Beside a drive's keypad three status lights end in a flat plastic pad, 48 mm high, that juts out 10.5 mm to the right from the surround's face and is level with it, and this small plate frames them so that they read clearly and no gap shows. The lights are the ends of clear light pipes, all 4 mm wide, standing 0.5 mm out of the pad. Measured from the pad's lower right corner, their middles are 9 mm to the left and 7.5, 23 and 38.5 mm up, and they are 7, 17 and 6 mm high. Fingers brush over the plate daily; 2,000 are used a year.

The plate should end level with the light pipes, so that a finger doesn't catch on them. That makes it 0.5 mm thick, and its own outer edge a step, which a finger still feels. Polycarbonate film of that thickness is tough enough for daily touch, and a dark colour sets off the lights.

It measures 14 x 47 mm. That is 0.5 mm inside the pad's edge above, below and on the right; on the left it reaches 4 mm onto the surround's face. A slightly crooked plate then doesn't stand over. The three windows are 0.5 mm larger than the pipes, 4.5 mm wide and 7.5, 17.5 and 6.5 mm high, which leaves only 0.25 mm round each pipe and still lets the plate drop on. The narrowest web between windows is 3 mm.

A steel-rule die cuts outline and windows together. Adhesive on the back, 0.05 mm thick, holds the plate, and the pipes' ends locate it. The plate then ends 0.05 mm above the pipes, which a finger hardly feels, and the step at its outer edge is 0.55 mm high.

The model, in CadQuery:

```python
"""Status plate. The origin is the keypad's middle, with x to the right and y up: the pad's lower right corner is at (-46, -3.5). The plate's back is z = 0."""

import cadquery as cq

STATUS, STATUS_X, STATUS_LIGHTS = (-60, -47, -2.5, 43.5), -55, [(35, 6), (19.5, 17), (4, 7)]  # each light's middle and height
STATUS_T = 0.5
GUIDE_T = 4


def rounded_plate(w, h, x, y, r):
    """A plate of the status plate's thickness, centred on (x, y), with rounded corners."""
    return (
        cq.Workplane("XY", origin=(x, y, 0))
        .rect(w, h)
        .extrude(STATUS_T)
        .edges("|Z")
        .fillet(r)
    )


grow = 0.5
play = 0.5

x0, x1, y0, y1 = STATUS
result = rounded_plate(x1 - x0 + 2 * grow, y1 - y0 + 2 * grow, (x0 + x1) / 2, (y0 + y1) / 2, 1 + grow)

for y, high in STATUS_LIGHTS:
    result = result.cut(rounded_plate(GUIDE_T + play, high + play, STATUS_X, y, play))
```
